When the robot's column turns, something has to take the cable loop along with it. We need a part that hangs from the column and holds the ends of two cable trunks.

Datum: the column's flat upright pad and the middle between its two M8 threaded holes, which are 80 mm apart on a level line. The pad ends 18 mm below that line. The trunks, Ø24 and Ø20, run upward at 20 mm to the right and left of the middle. Each is held by a bought clamp with one M5 screw, 82 mm below the line, at 41 mm right and 39 mm left. The screws come from outside and reach 10 mm past the clamp.

Behind the part, 3 mm from the pad's plane, is a Ø480 flange whose lower edge lies 71 mm below the line. Allow 300 N at the clamps in any direction. Dry, behind a cover. 1,500 a year.

Everything lies in one plane, so a flat plate does the job: S355, 5 mm thick, laser cut, tumbled and blackened. Tumbling takes the burr off edges that lie close to the cables.

The worst pull is straight outward. It bends the plate at the line of the M8 holes: 300 N × 82 mm on a net width of 82 mm gives about 72 MPa, far below yield. The M5 threads are cut in the plate itself, one diameter deep, so no nuts are needed where no spanner reaches. Their tips come out below the flange behind.

The outline is 100 × 114 mm with 8 mm corners. That leaves 20 mm above the M8 holes and 12 mm below the M5 threads.

The model, in OpenSCAD:

```openscad
// Loop driver. Its back lies on the pad's plane, z = 0; y is up and z looks outward.
// The brief's datum, the middle between the M8 holes, is at x = 0, y = 296.

$fn = 96;

M8_CLEARANCE = 9;
CLIP_THREAD = 5;

POWER_TRUNK = 24;
DATA_TRUNK = 20;
POWER_WAY = 20;
DATA_WAY = -20;
DRIVER_W = 100;
DRIVER_T = 5;
DRIVER_ZS = [202, 316];
DRIVER_R = 8;
DRIVER_SCREWS = [[-40, 296], [40, 296]];
CLIP_HEIGHT = 214;
CLIP_EAR = 9;

DRIVER_CLIP_HOLES = [
    [POWER_WAY + POWER_TRUNK / 2 + CLIP_EAR, CLIP_HEIGHT],
    [DATA_WAY - DATA_TRUNK / 2 - CLIP_EAR, CLIP_HEIGHT]
];

module rounded_rectangle(length, width, radius) {
    offset(r = radius)
        square([length - 2 * radius, width - 2 * radius], center = true);
}

module discs(d, at) {
    for (p = at)
        translate(p)
            circle(d = d);
}

linear_extrude(DRIVER_T)
    difference() {
        translate([0, (DRIVER_ZS[0] + DRIVER_ZS[1]) / 2])
            rounded_rectangle(DRIVER_W, DRIVER_ZS[1] - DRIVER_ZS[0], DRIVER_R);
        discs(M8_CLEARANCE, DRIVER_SCREWS);
        discs(CLIP_THREAD, DRIVER_CLIP_HOLES);
    }
```
